- Closes the front of a brushless motor, holds its front bearing and bolts to the customer's machine. z runs rearward from the mounting face.
- Machine: 80 mm square face; pilot 73 h7, 2 mm forward; four M5 bolts on a 69.58 mm square, heads behind the face.
- Stator stack: starts at z = 14.2; 80 mm square, corners cut back to 26.8 mm from the centre lines. Its first 2 mm are trimmed to 88.96 mm diameter and must be centred within 0.05 mm.
- Four M4 cap screws clamp the stack, on an 82 mm circle at 58° and every 90°. Heads (7 × 4 mm) stay below the mounting face.
- Coil heads: radius 22 to 36.5 mm, from z = 8.4.
- Bearing: 28 × 8 mm from z = 2, inner ring 17.1 mm outside, held both ways; 12 mm shaft.
- Loads: 130 N radial; 15 N axial, plus 32 N of preload.
- 20,000 a year.

The bell needs deep pockets and a few accurate diameters, so I die-cast it in A380 and turn the faces that mate. Bearing seat and stack register are bored from the rear in one clamping, which keeps them concentric.

Eight lugs reach 1.85 mm over the trimmed stack at 89 mm diameter. They stop short of its full-size sheets, so that the seat at z = 14.2 takes the clamping force.

The bearing boss, 33 mm across, rises inside the coil heads. Eight ribs, 2.4 mm thick at the top, tie it to the rim and end at z = 7, 1.4 mm clear of the coils. Between them the wall is 3 mm thick.

The outer ring rests on a shoulder, and a groove takes a DIN 472 circlip behind it. The shaft's opening is 16 mm, narrower than the inner ring, so a 24 mm relief, 1 mm deep, keeps the bell off that ring. Counterbores 4.2 mm deep sink the screw heads by 0.2 mm.

The part in CadQuery (millimetres):

```python
"""Front bell."""

import math
import cadquery as cq

FRAME = 79.92
FLANGE_T, FLANGE_R = 10.5, 5
PILOT_D, PILOT_H = 72.985, 2
RELIEF_W, RELIEF_DEEP = 1, 0.2  # ring groove at the pilot's root
BOLT_PITCH, BOLT_D, BOLT_SINK = 69.58, 5.5, 7
OPENING_D = 16  # round the shaft
SCALLOP, SCALLOP_R = 26.8, 7.5  # corners cut back to clear the mounting bolts
TIE_CIRCLE, TIE_ANGLE = 82, 58
TIE_HOLE, TIE_BORE, TIE_SEAT = 4.5, 8, 4.2
SHEET = 0.5
REGISTER_SHEETS = 4
STACK_FRONT = 14.2
REGISTER_D = 89
LUG_PLAY = 0.15  # at the lugs' tips, so that the bell bears on its seat
LUG_H = REGISTER_SHEETS * SHEET - LUG_PLAY
LOBE_CIRCLE, LOBE_ANGLE = 80.6, 32  # pockets in the lobes that hold no tie screw
BELL_R = 5
DRAFT, CORE_DRAFT, CAST_FILLET, STOCK = 1, 2.5, 1, 0.5
ROOM_D, LOBE_POCKET = 74.6, 5.2
BOSS_D, RIB_T, RIB_POCKET_D = 33, 2.4, 70
FRONT_FLOOR, FRONT_RIB_TOP, FRONT_RIBS = 1, 7, 8
CORNER_POCKET, CORNER_REACH, CORNER_FLOOR = 7, 39.3, 2.5
LEAD_IN = 0.4
BEARING_D = 28
BEARING_W = 8
SEAT_D = BEARING_D + 0.01  # the middle of H7
FRONT_BEARING = 2
CLIP_GROOVE, CLIP_SLOT, CLIP_EDGE = 29.4, 1.3, 2.1
CLIP_SEAT = FRONT_BEARING + BEARING_W + CLIP_SLOT
FRONT_BOSS = CLIP_SEAT + CLIP_EDGE
RACE_RELIEF_D, RACE_RELIEF_DEEP = 24, 1


def polar(r, angle):
    return r * math.cos(math.radians(angle)), r * math.sin(math.radians(angle))


def lean(height, angle):
    return height * math.tan(math.radians(angle))


def turned(*points):
    """The solid that an outline of (radius, z) sweeps about z."""
    return cq.Workplane("XZ").polyline(points).close().revolve(360, (0, 0, 0), (0, 1, 0))


def rounded(wire, radius, where=lambda v: True):
    """An outline with its corners rounded, or some of them."""
    face = cq.Face.makeFromWires(wire)
    return face.fillet2D(radius, [v for v in face.Vertices() if where(v)]).outerWire()


def drafted(outline, start, end, angle=CORE_DRAFT, radius=0):
    """An outline drawn from one height to another, narrowing by the draft angle, with round edges at its lower end."""
    root = outline(0).moved(cq.Location((0, 0, start)))
    tip = outline(lean(abs(end - start), angle)).moved(cq.Location((0, 0, end)))
    body = cq.Workplane(obj=cq.Solid.makeLoft([root, tip], True))
    if radius:
        body = body.faces("<Z").edges().fillet(radius)
    return body


def flange_outline(inset):
    a = FRAME / 2 - inset
    square = cq.Wire.makePolygon([cq.Vector(x, y, 0) for x, y in ((a, -a), (a, a), (-a, a), (-a, -a))], close=True)
    return rounded(square, FLANGE_R - inset)


def body_outline(inset):
    a, b = FRAME / 2 - inset, SCALLOP - inset
    points = [(a, -b), (a, b), (b, b), (b, a), (-b, a), (-b, b), (-a, b), (-a, -b), (-b, -b), (-b, -a), (b, -a), (b, -b)]
    cross = cq.Wire.makePolygon([cq.Vector(x, y, 0) for x, y in points], close=True)
    scalloped = rounded(cross, SCALLOP_R + inset, lambda v: max(abs(v.X), abs(v.Y)) < b + 0.01)
    return rounded(scalloped, BELL_R - inset, lambda v: max(abs(v.X), abs(v.Y)) > a - 0.01)


def room_outline(inset):
    """The room for the coil heads, with a pocket in each lobe that holds no tie screw."""
    r, w = ROOM_D / 2 - inset, LOBE_POCKET / 2 - inset
    side = math.degrees(math.asin(w / r))
    end, turn = math.hypot(LOBE_CIRCLE / 2, w), math.degrees(math.atan2(w, LOBE_CIRCLE / 2))
    room = cq.Workplane("XY").moveTo(*polar(r, LOBE_ANGLE - side))
    for k in range(4):
        angle = LOBE_ANGLE + 90 * k
        room = (
            room.lineTo(*polar(end, angle - turn))
            .threePointArc(polar(LOBE_CIRCLE / 2 + w, angle), polar(end, angle + turn))
            .lineTo(*polar(r, angle + side))
            .threePointArc(polar(r, angle + 45), polar(r, angle + 90 - side))
        )
    return rounded(room.close().val(), 2 * CAST_FILLET + inset, lambda v: abs(math.hypot(v.X, v.Y) - r) < 0.01)


def corner_pocket(angle, reach):
    """Cores out a corner of the flange from inside, as far as the reach of the slot's end."""
    def outline(inset):
        width = CORNER_POCKET - 2 * inset
        return cq.Workplane("XY").center(*polar(reach - 4, angle)).slot2D(8 + width, width, angle).val()

    return drafted(outline, STACK_FRONT + STOCK, CORNER_FLOOR, radius=CAST_FILLET)


def rib_pocket(inset):
    """The pocket between two neighbouring ribs."""
    half = 180 / FRONT_RIBS
    middle = TIE_ANGLE + half
    inner, outer = BOSS_D / 2 + 1.5 * CAST_FILLET + inset, RIB_POCKET_D / 2 - inset
    a, b = [half - math.degrees(math.asin((RIB_T / 2 + inset) / r)) for r in (inner, outer)]
    pocket = (
        cq.Workplane("XY")
        .moveTo(*polar(inner, middle - a))
        .lineTo(*polar(outer, middle - b))
        .threePointArc(polar(outer, middle), polar(outer, middle + b))
        .lineTo(*polar(inner, middle + a))
        .threePointArc(polar(inner, middle), polar(inner, middle - a))
        .close()
    )
    return rounded(pocket.val(), 1.8 * CAST_FILLET - inset)


def boss(d, top, root):
    """A drafted boss with a fillet at its root."""
    r = d / 2 + lean(top - root, CORE_DRAFT)
    body = turned((0, top), (d / 2, top), (r, root), (r + CAST_FILLET, root), (r + CAST_FILLET, root - 1), (0, root - 1))
    return body.edges("%CIRCLE").filter(lambda e: abs(e.radius() - r) < 0.01).fillet(0.8 * CAST_FILLET)


def register_cut():
    """What is taken out for the stack, which lies beyond z = 0: all but eight lugs."""
    r, tip = REGISTER_D / 2, LUG_H
    return turned((0, 0), (r, 0), (r, tip - LEAD_IN), (r + LEAD_IN, tip), (FRAME, tip), (FRAME, 2 * tip), (0, 2 * tip))


seat = STACK_FRONT + STOCK
bell = (
    drafted(flange_outline, 0, FLANGE_T, DRAFT)
    .union(drafted(body_outline, 0, seat + LUG_H, DRAFT))
    .union(cq.Workplane("XY").circle(PILOT_D / 2 + STOCK).extrude(-PILOT_H - STOCK))
    .cut(register_cut().translate((0, 0, STACK_FRONT)))
    .cut(drafted(room_outline, seat, FRONT_RIB_TOP, radius=CAST_FILLET))
)

# into the lobe, and toward the mounting hole as far as the scallop lets it
for angle, reach in ((LOBE_ANGLE, LOBE_CIRCLE / 2 - 0.3), (45, CORNER_REACH - CORNER_POCKET / 2)):
    pocket = corner_pocket(angle, reach)
    for k in range(4):
        bell = bell.cut(pocket.rotate((0, 0, 0), (0, 0, 1), 90 * k))

bell = bell.union(boss(BOSS_D, FRONT_BOSS, FRONT_RIB_TOP))
pocket = drafted(rib_pocket, FRONT_RIB_TOP, FRONT_FLOOR, radius=CAST_FILLET)
for k in range(FRONT_RIBS):
    bell = bell.cut(pocket.rotate((0, 0, 0), (0, 0, 1), 360 / FRONT_RIBS * k))

r, top, relief = SEAT_D / 2, FRONT_BOSS, FRONT_BEARING - RACE_RELIEF_DEEP
bell = bell.cut(turned(
    (0, top), (r + LEAD_IN, top), (r, top - LEAD_IN), (r, FRONT_BEARING), (RACE_RELIEF_D / 2, FRONT_BEARING), (RACE_RELIEF_D / 2, relief),
    (OPENING_D / 2, relief), (OPENING_D / 2, -2 * PILOT_H), (0, -2 * PILOT_H)))  # bearing seat
bell = bell.cut(cq.Workplane("XY").workplane(offset=CLIP_SEAT - CLIP_SLOT).circle(CLIP_GROOVE / 2).extrude(CLIP_SLOT))
bell = bell.cut(turned(
    (0, -PILOT_H), (PILOT_D / 2 - LEAD_IN, -PILOT_H), (PILOT_D / 2, LEAD_IN - PILOT_H), (PILOT_D / 2, RELIEF_DEEP),
    (PILOT_D / 2 + RELIEF_W, RELIEF_DEEP), (PILOT_D / 2 + RELIEF_W, -2 * PILOT_H), (0, -2 * PILOT_H)))  # mounting face and pilot

mounting_face = cq.Workplane(cq.Plane((0, 0, 0), (1, 0, 0), (0, 0, -1)))
bell = bell.copyWorkplane(mounting_face).rarray(BOLT_PITCH, BOLT_PITCH, 2, 2).cskHole(BOLT_D, BOLT_SINK, 90)
bell = bell.copyWorkplane(mounting_face).polarArray(TIE_CIRCLE / 2, -TIE_ANGLE, 360, 4).cboreHole(TIE_HOLE, TIE_BORE, TIE_SEAT)

result = bell
```
